A ring-shaped measuring coil in an electricity meter has to be potted in resin and stand on a circuit board, with one thick wire passing through its middle. This part is the container. 150,000 a year.

Datum: coil axis and board surface; mm.
- Coil: 4.8 inside, 10.8 outside, 5.6 high.
- Primary wire: diameter 1.6, up along the axis. It bends sideways, square to the direction of the pins, at a centre-line radius of 2.5 and rests on the container, its underside at 9.0.
- Two solder pins, diameter 0.8, stand 7 to one side of the axis and 3.2 either way. They must stay in place during potting, and the coil's wire ends are wound on them.
- A terminal block stands 7.5 from the axis, opposite the pins.
- The primary may differ from the coil by a 6 kV impulse.
- The pins are soldered after potting. Flame class V0, up to +55 °C.

Resin needs an open top and the wire needs a closed one to rest on. So the cup is filled upright, then stands upside down on the board. It is 9 mm high, which puts its closed end under the wire.

PBT-GF30 V0 is moulded with 0.9 mm walls. It stays firm at soldering heat, which travels up the pins.

The round body is 13.4 mm across, leaving about 0.3 mm round the coil and 0.8 mm to the terminal block. A bay on the other side holds the pins, 6.2 mm clear of the primary wire where it lies on the cup. Each pin stands 2.5 mm deep in a blind seat with 0.02 mm of play, so it stays upright while the resin sets.

A central tube with a wall of about 1 mm parts the coil from the primary. Its bore is 2.2 to 2.4 mm wide. The mouth is countersunk to 5 mm, because the wire starts bending 1.7 mm inside it. That thins the plastic at the foot of the tube to 0.67 mm. A 6 kV impulse loads it with 9 kV/mm, and PBT-GF30 bears about 20.

CAD program (build123d, mm):

```python
"""CT cup. Open side up, as it is filled: z = 0 is the closed end, and the rim at z = 9 goes on the board; the pins stand in two seats, and the bore is countersunk for the bend of the primary."""

from build123d import *

ADD, CUT, SIDES = Mode.ADD, Mode.SUBTRACT, (-1, 1)
DRAFT = 0.6
PLAY = 0.2
CUP_D = 13.4
CUP_H = 9
CUP_BORE = 2.4
CUP_WALL = 0.9
CT_PIN_D = 0.8
CT_PIN_Z = 1.5
SEAT_D = 2.4
SEAT_Z = 4
CT_PIN_X, CT_PIN_Y = 3.2, 7  # in a bay of the cup, 5.5 clear of the primary's solder pad on the board
CT_PINS = [(-s * CT_PIN_X, CT_PIN_Y) for s in SIDES]
LOOP_R = 2.5


def pad(z0, z1, size, *places, r=0, taper=DRAFT, on=Plane.XY, mode=ADD):
    """Extrudes a circle (diameter), rectangle (x, y) or polygon at each place from z0 to z1; its draft narrows it on the way."""
    with BuildPart(mode=Mode.PRIVATE) as block:
        with BuildSketch():
            if isinstance(size, list):
                Polygon(*size, align=None)
            elif not isinstance(size, tuple):
                Circle(size / 2)
            elif r:
                RectangleRounded(*size, r)
            else:
                Rectangle(*size)
        extrude(amount=abs(z1 - z0), taper=taper if abs(z1 - z0) > 2 else 0)
    add([on.location * Pos(x, y, z0) * Rot(Y=180 * (z1 < z0)) * block.part for x, y in places or [(0, 0)]], mode=mode)


def turned(*corners, mode=ADD):
    """Revolves a polygon of (radius, z) corners about Z."""
    with BuildSketch(Plane.XZ) as half:
        Polygon(*corners, align=None)
    revolve(half.sketch, Axis.Z, mode=mode)


def cup_outline(z0, z1, inset, taper=DRAFT, mode=ADD):
    """A round with a bay for the pins."""
    r = 1 + CUP_WALL - inset
    pad(z0, z1, CUP_D - 2 * inset, taper=taper, mode=mode)
    pad(z0, z1, (2 * (CT_PIN_X + r), CT_PIN_Y + r), (0, (CT_PIN_Y + r) / 2), r=r, taper=taper, mode=mode)


with BuildPart() as cup:
    cup_outline(CUP_H, 0, 0)
    cup_outline(CUP_H, CUP_WALL, CUP_WALL, mode=CUT)
    pad(CUP_WALL, CUP_H, CUP_BORE + 2 * CUP_WALL + PLAY)
    turned((0, 0), (LOOP_R, 0), (CUP_BORE / 2, 0.65), (CUP_BORE / 2 - 0.1, CUP_H), (0, CUP_H), mode=CUT)
    pad(CUP_WALL, SEAT_Z, SEAT_D, *CT_PINS)
    pad(SEAT_Z, CT_PIN_Z, CT_PIN_D + 0.02, *CT_PINS, taper=0, mode=CUT)

result = cup.part
```
